A toy car's gearbox needs its main half, 100,000 a year, greased and used indoors. Take the driven axle's centre in the motor's front face as datum, z away from the motor. The 3.5 mm axle turns there with up to 50 N mm; the motor (20.1 mm round, 15.1 over its flats, boss 6.1) sits at x -13.6, y 10.6; two 2 x 14 mm steel pins carry gears at x -19.0, y 0.45 from z 5.5 and at x -9.47, y 6.88 from z 9.5; and a cover closes it at z 13 with 2.2 x 6.5 mm screws at x -26.75 and 7.7, y 15. The space runs from x -30.1 to 11.2 and from y -10.5 to 18.5, and a loose nut at x 7.5, z -5.8, with its top at y -3.7, must be kept down.

Gear centres 11.5 and 11.7 mm apart must hold, so one core forms the gear room together with the bores for pins and axle. Acetal runs well on steel, and the axle turns directly in it: a 3.6 mm bore, 4.5 mm long, with no separate bush.

The case is a box with 1.2 mm side walls and a 1.5 mm floor. Each pin is pressed 3.8 mm deep into a 1.96 mm bore. The boss round it rises to 0.2 mm below its gear, and the cover leaves as much above it, so the end play is 0.4 mm.

On the other side a cradle 14 mm long holds the motor's body, and a hole in the floor centres its boss. The cradle is open on top, because less than 0.4 mm of room is left above the motor. A small lug beside it reaches over the nut and keeps it in its pocket.

CAD program (CadQuery, mm):

```python
"""Gear case."""

from math import cos, radians, sin, sqrt, tan
import cadquery as cq

PITCH = 16
BRICK = PITCH
WALL = 1.5
DRAFT = 0.5
SLOPE = tan(radians(DRAFT))
PIN_SLOPE = tan(radians(0.8))  # draft of bosses, tubes and core pins
INSIDE_R = 0.5  # between wall and floor
ROOT_R = 0.4  # at the roots of bosses and ribs
GRIP = 0.04  # each gear pin is this much wider than its bore
TYRE_R = 21
AXLE_Z = TYRE_R
DECK = AXLE_Z + 20
BASE_Z = DECK - 2 * BRICK
FLOOR = BASE_Z + WALL
FRONT_X = -24
WAIST_Z = BASE_Z + 3
DOOR_TOP = WAIST_Z + WALL
DOOR_SCREW = (-16.5, 1.8)
NUT_Z = DOOR_TOP + 1.8
SMALL_SCREW = (2.2, 6.5)
SMALL_PILOT = 1.7
MODULE = 0.5
PINION_TEETH, WHEEL_TEETH, OUTPUT_TEETH = 10, 36, 37
STAGE = MODULE * (PINION_TEETH + WHEEL_TEETH) / 2
RUN_PLAY = 0.1  # on the diameter of each bore that a gear or the driven axle runs in
CLOSER = 0.05  # the last mesh is set close, as its load opens it by 0.15: the contact ratio is then 1.19
LAST_STAGE = MODULE * (PINION_TEETH + OUTPUT_TEETH) / 2 - CLOSER
MESH_ANGLES = [radians(a) for a in (144, 214, 62)]  # axle to second gear, second to first, first to motor
SECOND_GEAR = cq.Vector(cos(MESH_ANGLES[0]), sin(MESH_ANGLES[0]), 0) * LAST_STAGE
FIRST_GEAR = SECOND_GEAR + cq.Vector(cos(MESH_ANGLES[1]), sin(MESH_ANGLES[1]), 0) * STAGE
MOTOR_AT = FIRST_GEAR + cq.Vector(cos(MESH_ANGLES[2]), sin(MESH_ANGLES[2]), 0) * STAGE
MOTOR_Y = -4
GEAR_LONG = 7.3
FIRST_Z, SECOND_Z = 5.5, 9.5
END_PLAY = 0.2
PIN_D, PIN_L = 2, 14
CASE = (-29.95, 10.9, FLOOR - AXLE_Z, 18.2)  # left, right, bottom, top
CASE_R = 3.2
CASE_WALL = 1.2
CASE_SPLIT = FIRST_Z + GEAR_LONG + END_PLAY
CASE_SCREWS = [(CASE[0] + CASE_R, CASE[3] - CASE_R), (CASE[1] - CASE_R, CASE[3] - CASE_R)]
CRADLE_L = 14
AXLE_BODY = (3.5, -23.5, 25)  # the driven axle is thicker between its knurled ends, so that they pass through its bearing: diameter, from, to
MOTOR_D = 20.1
MOTOR_FLATS = 15.1
MOTOR_BOSS = 6.1


def facing(x, y, z, height):
    """A workplane that faces up, or down if height is negative."""
    return cq.Workplane(cq.Plane((x, y, z), (1, 0, 0), (0, 0, height)))


def panel(x0, x1, y0, y1, z, height, radius=0):
    """A block that narrows from its outline at z; downward if height is negative."""
    outline = cq.Sketch().rect(abs(x1 - x0), abs(y1 - y0))
    if radius:
        outline = outline.vertices().fillet(radius)
    return (
        facing((x0 + x1) / 2, (y0 + y1) / 2, z, height)
        .placeSketch(outline)
        .extrude(abs(height), taper=DRAFT)
    )


def post(radius, height):
    """A drafted round boss or core pin on z = 0, with that radius at its tip; it hangs down if height is negative."""
    return cq.Workplane(
        obj=cq.Solid.makeCone(
            radius + abs(height) * PIN_SLOPE, radius, abs(height), cq.Vector(0, 0, 0), cq.Vector(0, 0, height)
        )
    )


def motor_prism(grow, z, height):
    """The motor's outline, grown, as a prism that narrows from z; downward if height is negative."""
    r = MOTOR_D / 2 + grow
    y = MOTOR_FLATS / 2 + grow
    x = sqrt(r**2 - y**2)
    return (
        facing(MOTOR_AT.x, MOTOR_AT.y, z, height)
        .moveTo(-x, -y)
        .lineTo(x, -y)
        .threePointArc((r, 0), (x, y))
        .lineTo(-x, y)
        .threePointArc((-r, 0), (-x, -y))
        .close()
        .extrude(abs(height), taper=DRAFT)
    )


left, right, bottom, top = CASE
cradle = (
    motor_prism(1.3, 0, -CRADLE_L)
    .cut(motor_prism(0.02 + CRADLE_L * SLOPE, -CRADLE_L, CRADLE_L))
    .cut(panel(left, right, MOTOR_AT.y + 5.5, top + 5, -CRADLE_L, CRADLE_L))
)
room = (
    panel(
        left + CASE_WALL, right - CASE_WALL, bottom + CASE_WALL, top - CASE_WALL,
        CASE_SPLIT, WALL - CASE_SPLIT, CASE_R - CASE_WALL,
    )
    .faces("<Z")
    .edges()
    .fillet(INSIDE_R)
)
part = (
    panel(left, right, bottom, top, CASE_SPLIT, -CASE_SPLIT, CASE_R)
    .cut(room)
    .union(cradle)
    .edges(cq.selectors.BoxSelector((-26, 1, -0.1), (-1, 17, 0.1), boundingbox=True))
    .fillet(CASE_WALL / 2)
)
nut_x, nut_y = DOOR_SCREW[0] - FRONT_X, NUT_Z + 2.3 - AXLE_Z
part = part.union(
    panel(nut_x - 2, nut_x + 2, nut_y, nut_y + 2, 0, MOTOR_Y - DOOR_SCREW[1] + 1.6)
)  # lug that keeps the door's nut in its pocket
for place, z in ((FIRST_GEAR, FIRST_Z), (SECOND_GEAR, SECOND_Z)):
    part = part.union(post(1.9, z - END_PLAY - WALL).translate((place.x, place.y, WALL)))
part = (
    part.union(post(3, 3).translate((0, 0, WALL)))
    .edges(cq.selectors.BoxSelector((-22, -4, WALL - 0.1), (4, 10, WALL + 0.1), boundingbox=True))
    .fillet(ROOT_R)
)
for x, y in CASE_SCREWS:
    part = part.union(post(SMALL_SCREW[0], CASE_SPLIT - WALL).translate((x, y, WALL)))
for x, y in CASE_SCREWS:
    part = part.cut(post(SMALL_PILOT / 2 - 0.12, WALL - CASE_SPLIT).translate((x, y, CASE_SPLIT)))
for place, z in ((FIRST_GEAR, FIRST_Z), (SECOND_GEAR, SECOND_Z)):
    part = part.cut(
        cq.Workplane(origin=(place.x, place.y, z - FIRST_Z + WALL)).circle((PIN_D - GRIP) / 2).extrude(PIN_L)
    )
part = (
    part.cut(post(0.8, SECOND_Z - FIRST_Z).translate((SECOND_GEAR.x, SECOND_GEAR.y, 0)))
    .cut(cq.Workplane().circle((AXLE_BODY[0] + RUN_PLAY) / 2).extrude(CASE_SPLIT))
    .cut(cq.Workplane(origin=(MOTOR_AT.x, MOTOR_AT.y, 0)).circle(MOTOR_BOSS / 2 + 0.05).extrude(WALL))
)

result = part
```
